The case holds a cord reel behind a pocket mirror, and an ABS cover closes it. Measure down from the joint with the cover and out from the spool's axis. The spool is 35.6 mm across its flanges and its underside runs 9.3 mm down; its bores are 5.2 mm at the bottom and 5.1 mm near the top. Its 0.8 mm cord must not slip past the flanges. The cord leaves by an eyelet, 19.65 mm out and 5.5 mm down, with a 3 mm neck 1.6 mm long between 4.4 mm flanges; it is laid in from above, already threaded. A spring strip, 2.9 to 7.9 mm down, must be held at the axis against 16 N·mm. The cover brings a 36.7 mm spigot 1.1 mm deep, a 5 mm socket reaching 0.3 mm above the joint, and a tongue 3 mm wide above the eyelet. A tug loads the spool sideways with 50 N. Depth is limited to 13 mm, and 50,000 are needed a year.

A cup with a post in it suits injection moulding in two plain halves. ABS welds to the cover, so the rim carries a 0.3 mm ridge that melts; it stops short of the eyelet.

The cup is 40 mm across and 10.9 mm deep, with a 1.5 mm wall and a 1.3 mm floor. With 1 degree of draft, the wall stands 0.54 to 0.67 mm from the flanges, too close for the cord. At the eyelet a flat bay 6 mm wide moves the wall out, so that the eyelet's inner flange clears the spool. A bay of full depth would leave a gap of up to 1.3 mm beside the flanges, 0.5 mm more than the cord, which could then slip past them. The bay's floor therefore lies 8.1 mm below the joint, just above the lower flange, and beside that flange the wall stays round, 0.55 mm away. Beside the upper flange the bay must stay open for the eyelet to be laid in, so the cover has to fill it: its designer is asked for a lug there, 5 mm wide and 0.5 mm thick, curved along the outside of the spigot, joined to the tongue and reaching 3.1 mm below the joint. That leaves 0.55 mm to the flange and 0.2 mm to the eyelet; without the lug the cord can slip past the upper flange. The notch is open to the rim for the threaded eyelet, and widens from 3.1 mm at the eyelet's axis to 3.3 mm at the rim. With its draft taken off the 3.1 mm instead, it would narrow to 2.93 mm just above the eyelet's seat: 0.07 mm too tight for the neck to drop in, and an undercut in the mould.

The post is 5 mm at its foot and tapers for the mould. A 1.2 mm slot, flared at the top, holds the spring's end. It leaves two prongs, so the post runs on into the cover's socket, which backs them against the tug. The spool turns on a raised ring 8 mm across.

The part in OpenSCAD (millimetres):

```openscad
/*
Reel case. A cup with a weld ridge on its rim, a thrust ring, a slotted post and a notch for the eyelet.

z = 0 is the underside of the floor and z points up to the joint with the cover, at z = 10.9; the eyelet lies on +x.
*/

$fn = 96;
FN_LARGE = 240;  // for the drum and the ridge
EPS = 0.01;

DRAFT = 1;  // of the mouldings
INNER_ROUND = 0.3;
LEAD_IN = 0.3;
DISH_DEPTH = 1.1;
SOCKET_DEPTH = 1.4;
CASE_D = 40;
CASE_H = 10.9;
CASE_WALL = 1.5;
CASE_FLOOR = 1.3;
CASE_ROUND = 2;
BAY_X = 19;  // a flat bay keeps the eyelet clear of the spool
BAY_W = 6;
PORT_Z = 5.4;
BAY_FLOOR = 2.8;  // just above the spool's lower flange, so that the cord can't slip past it
RIDGE_W = 0.6;  // energy director, drawn unmelted
RIDGE_H = 0.3;
RIDGE_ARC = 330;
POST_D = 5;
POST_SLOT = 1.2;
THRUST_D = 8;
THRUST_H = 0.3;
EYELET_D = 3;
NOTCH_PLAY = 0.1;
FLANGE_T = 1.1;
DRUM_D = 30;
CORD_D = 0.8;
STRIP_T = 0.15;
HOOK_R = 4.5 * STRIP_T;
SPOOL_Z = CASE_FLOOR + THRUST_H;
POST_H = CASE_H + SOCKET_DEPTH - DISH_DEPTH - 0.1;
CORD_R = (DRUM_D + CORD_D) / 2;
PORT_X = BAY_X + CASE_WALL / 2 - (CASE_H - PORT_Z) * tan(DRAFT);
CORD_LEAVES = acos(CORD_R / PORT_X);  // where the cord runs off the drum
SPOOL_TURN = CORD_LEAVES - 90;
TAIL_R = POST_D / 2 + 0.25;
SLOT_ANGLE = asin((POST_SLOT / 2 + HOOK_R - STRIP_T / 2) / TAIL_R);

// The rounded corner between a floor at height z and a wall that leans outward from x by draft.
function floor_round(x, z, r, draft) =
    let (steps = $fn / 4, middle = x - r / tan(45 + draft / 2))
    [for (i = [0:steps])
        let (a = -90 + (90 - draft) * i / steps)
        [middle + r * cos(a), z + r + r * sin(a)]];

// A drafted round form with a rounded floor; rim_r is its radius at height depth, and it runs on upward by over.
module tub(rim_r, depth, round_r, over) {
    rotate_extrude()
        polygon(concat(
            [[0, 0]],
            floor_round(rim_r - depth * tan(DRAFT), 0, round_r, DRAFT),
            [[rim_r + over * tan(DRAFT), depth + over], [0, depth + over]]
        ));
}

// The case's outside (wall = CASE_WALL) or its room (wall = 0): round, with a flat bay for the eyelet.
module case_form(wall, floor_z, bay_floor, over = 0) {
    corner = 2 * INNER_ROUND;
    translate([0, 0, floor_z])
        tub(CASE_D / 2 - CASE_WALL + wall, CASE_H - floor_z,
            wall > 0 ? CASE_ROUND : INNER_ROUND, over, $fn = FN_LARGE);
    hull()
        for (x = [corner + wall, BAY_X - corner], y = [-1, 1] * (BAY_W / 2 - corner))
            translate([x, y, bay_floor])
                tub(corner + wall, CASE_H - bay_floor, wall > 0 ? CASE_WALL : INNER_ROUND, over);
}

// Open to the rim, so that the cord is laid in with its eyelet already on it.
module port_notch() {
    seat = (EYELET_D + NOTCH_PLAY) / 2;
    top = CASE_H + EPS;
    rim = seat + (top - PORT_Z) * tan(DRAFT);  // widens upward, for the eyelet's neck and the mould
    steps = $fn / 2;
    translate([PORT_X, 0, 0])
        rotate([90, 0, 90])
            linear_extrude(2 * CASE_WALL, center = true)
                polygon(concat(
                    [for (i = [0:steps])
                        let (a = 180 + 180 * i / steps)
                        [seat * cos(a), PORT_Z + seat * sin(a)]],
                    [[rim, top], [-rim, top]]
                ));
}

// Runs round the rim and stops short of the bay on both sides.
module weld_ridge() {
    middle = (CASE_D - CASE_WALL) / 2;
    top = RIDGE_W / 2 - RIDGE_H / tan(55);
    rotate([0, 0, 180 - RIDGE_ARC / 2])
        rotate_extrude(angle = RIDGE_ARC, $fn = FN_LARGE)
            polygon([
                [middle - RIDGE_W / 2, CASE_H - EPS],
                [middle + RIDGE_W / 2, CASE_H - EPS],
                [middle + RIDGE_W / 2, CASE_H],
                [middle + top, CASE_H + RIDGE_H],
                [middle - top, CASE_H + RIDGE_H],
                [middle - RIDGE_W / 2, CASE_H]
            ]);
}

// The slot across the post, with a flared mouth.
module post_slot() {
    slot_floor = SPOOL_Z + FLANGE_T;
    bottom = POST_SLOT / 2 - (POST_H - slot_floor) * tan(DRAFT / 2);
    slot_top = POST_SLOT / 2 + EPS * tan(DRAFT / 2);
    mouth_h = 3 * LEAD_IN;
    mouth = (POST_SLOT + 3 * LEAD_IN) / 2;
    throat = mouth - mouth_h / tan(60);
    flare_top = mouth + EPS / tan(60);
    rotate([0, 0, SPOOL_TURN + SLOT_ANGLE])
        rotate([90, 0, 90])
            linear_extrude(2 * POST_D, center = true) {
                side = concat(
                    floor_round(bottom, slot_floor, INNER_ROUND, DRAFT / 2),
                    [[slot_top, POST_H + EPS]]
                );
                polygon(concat(
                    side,
                    [for (i = [len(side) - 1:-1:0]) [-side[i][0], side[i][1]]]
                ));
                polygon([
                    [-throat, POST_H - mouth_h],
                    [throat, POST_H - mouth_h],
                    [flare_top, POST_H + EPS],
                    [-flare_top, POST_H + EPS]
                ]);
            }
}

module thrust_ring() {
    translate([0, 0, CASE_FLOOR - EPS])
        cylinder(h = THRUST_H + EPS, r1 = THRUST_D / 2 + 2 * (THRUST_H + EPS), r2 = THRUST_D / 2);
}

module post() {
    top_r = POST_D / 2 - (POST_H - SPOOL_Z) * tan(DRAFT / 2);
    rotate_extrude()
        polygon([
            [0, SPOOL_Z - EPS],
            [POST_D / 2, SPOOL_Z - EPS],
            [top_r + LEAD_IN * sin(DRAFT / 2), POST_H - LEAD_IN * cos(DRAFT / 2)],
            [top_r - LEAD_IN, POST_H],
            [0, POST_H]
        ]);
}

difference() {
    union() {
        difference() {
            case_form(CASE_WALL, 0, 0);
            case_form(0, CASE_FLOOR, BAY_FLOOR, EPS);
            port_notch();
        }
        weld_ridge();
        thrust_ring();
        post();
    }
    post_slot();
}
```
